Design the soft piece that grips the work under a small vacuum fitting. The relaxed contact edge is z = 0.

The fitting's flat underside, 7 mm across, sits at z = 7.0. From it hangs a barb: a 2.4 mm stem down to z = 4.8, then a 3.2 mm head tapering to 2.2 mm at z = 3.5, with a 1.4 mm air bore. The piece must seal on the barb, stand a 6 N pull, and still change by hand.

Work is dry and smooth, up to 120 °C: flat patches 10 mm across between ribs, placed within 0.2 mm, and domes of 6 mm radius. Take up 0.4 mm of height. Aim for 2.8 N of hold on flat work at 60 kPa, and at 90 kPa for 3.9 N square to the work and 3.4 N along it. Yearly need: 50,000.

Heat and softness point to silicone, 50 to 55 Shore A, pressed in a two-part mould that parts at the lip's widest edge, away from the contact edge.

The lip is 9 mm across, which leaves room for spread and placing error. The outer 12° band lies down on flat work. Inside a 6.6 mm knee the slope is 30°, which matches a 6 mm dome on a ring 6 mm across and leaves 0.64 mm under the neck's edge for travel. The cone's wall is an even 0.8 mm.

In the 5 mm neck, a 2.0 mm socket stretches 20% over the stem to seal. It ends in a step at z = 4.8, where a 2.8 mm throat takes the barb's head and the step carries the pull.

The lip draws inward under load. I expect 2.5 N at 60 kPa, 3.4 N at 90 kPa and 2.7 N along the work, all short of the aim, by 0.3, 0.5 and 0.7 N. A larger lip can't make this up: hold grows with area, so 3.4 N along the work would take 9 × √(3.4 / 2.7) = 10.1 mm, wider than the flat patch. I therefore ask the gripper's designer for two of these cups, each on its own fitting and patch, for each load meant for one, with the load's weight midway between them. The yearly need then doubles to 100,000 cups, and as many fittings. Each then carries 1.4 N at 60 kPa, and at 90 kPa 1.95 N square to the work and 1.7 N along it, all within what I expect of it. Alone, a cup still misses the aim, so it mustn't be given the full load where only one patch is in reach. The model below is the one cup that serves in both places.

The part in build123d (millimetres):

```python
"""Suction cup. Neck, cone and lip in one. The lip's rounded contact edge lies on z = 0."""

from math import cos, radians, sin, tan
from build123d import *

BARB_L = 3.5
HEAD_L = 1.3
CUP_H = 7.0
NECK_D = 5.0  # as moulded; on the barb it swells to 5.2
NECK_EDGE_R = 0.25
LIP_D = 9.0
CONE_SLOPE = 30  # the rim stands square to the cone
RIM_H = 0.4
CONTACT_R = 0.2
FUNNEL_SLOPE = CONE_SLOPE  # a bowl with an even wall of 0.8; the root stands 0.64 clear of flat work
KNEE_D = 6.6  # where the wall begins to thin, so far out that it rises with the rim
KNEE_R = 1.0
UNDER_SLOPE = 12  # from knee to rim: the band that lies down on flat work
THROAT_D = 2.8  # runs up to the shoulder that the barb's head catches under
THROAT_R = 0.5
SOCKET_D = 2.0
LEAD_IN = 0.3
STEM_L = BARB_L - HEAD_L
CONE_TOP = RIM_H + (LIP_D - NECK_D) / 2 * tan(radians(CONE_SLOPE))
CONTACT_D = LIP_D - 2 * (CONTACT_R + (RIM_H - CONTACT_R) * sin(radians(CONE_SLOPE))) / cos(radians(CONE_SLOPE))


def corner(section, r, z):
    """The corner of a round piece's section at radius r and height z."""
    return section.vertices().sort_by_distance((r, z, 0))[0]


lean, slope = radians(CONE_SLOPE), radians(UNDER_SLOPE)
contact = CONTACT_D / 2
rim_foot = (contact + CONTACT_R * cos(lean), CONTACT_R * (1 - sin(lean)))
under_foot = (contact - CONTACT_R * sin(slope), CONTACT_R * (1 - cos(slope)))
knee = (KNEE_D / 2, under_foot[1] + (under_foot[0] - KNEE_D / 2) * tan(slope))
throat = (THROAT_D / 2, knee[1] + (KNEE_D - THROAT_D) / 2 * tan(radians(FUNNEL_SLOPE)))
shoulder = CUP_H - STEM_L
with BuildPart() as cup:
    with BuildSketch(Plane.XZ) as section:
        with BuildLine():
            Polyline(rim_foot, (LIP_D / 2, RIM_H), (NECK_D / 2, CONE_TOP), (NECK_D / 2, CUP_H),
                     (SOCKET_D / 2 + LEAD_IN, CUP_H), (SOCKET_D / 2, CUP_H - LEAD_IN), (SOCKET_D / 2, shoulder),
                     (THROAT_D / 2, shoulder), throat, knee, under_foot)
            ThreePointArc(under_foot, (contact, 0), rim_foot)
        make_face()
        fillet(corner(section, NECK_D / 2, CUP_H), NECK_EDGE_R)
        fillet(corner(section, *throat), THROAT_R)
        fillet(corner(section, *knee), KNEE_R)
    revolve(axis=Axis.Z)

result = cup.part
```
